A camera head turns on an upright stainless spindle in two ball bearings, 50 × 65 × 7 mm. This ring holds their inner rings apart, and a lock nut clamps the whole stack.

- The spindle's journal is 50 mm across.
- The shoulders of the inner rings are 54.8 mm across; the ring mustn't touch seals or outer rings.
- A separate ring of matching length holds the outer rings apart.
- A push at the top of the head puts a tilting moment of 47 N·m on the pair. It may load each bearing with at most 2 kN.
- Both bearings and the gap between them may take up 42 mm of height.
- 100 a year.

The length comes from the tilting moment. With 25 mm between the bearings, their middles are 32 mm apart, and 47 N·m loads each with 47 / 0.032 = 1,470 N. At 15 mm it would be 2.1 kN, over the limit. The stack is then 39 mm high, within the 42.

The bore is 50.2 mm, so the ring slides over the journal and the bearings alone centre the spindle. The outside is 54.5 mm, just inside the shoulders of the inner rings, so nothing rubs on the seals.

I turn it from stainless tube, which leaves little to cut away. It grows with warmth just as the stainless spindle does, so it doesn't alter the nut's clamping. Flat, parallel ends matter most, since any error would tilt the bearings. All edges have a 0.3 mm chamfer, so that no burr gets between the faces.

The part in FreeCAD (millimetres):

```python
"""Inner spacer."""

import FreeCAD as App
import Part
from FreeCAD import Vector

PAN_BEARING = (50, 65, 7)
PAN_SPACER = 25

INNER_SPACER = (PAN_BEARING[0] + 0.2, 54.5, PAN_SPACER)


def plain_ring(inside, outside, length, edge=0.3):
    ring = Part.makeCylinder(outside / 2, length).cut(Part.makeCylinder(inside / 2, length))
    rims = [e for e in ring.Edges if isinstance(e.Curve, Part.Circle)]
    return ring.makeChamfer(edge, rims)


result = plain_ring(*INNER_SPACER)
Part.show(result)
```
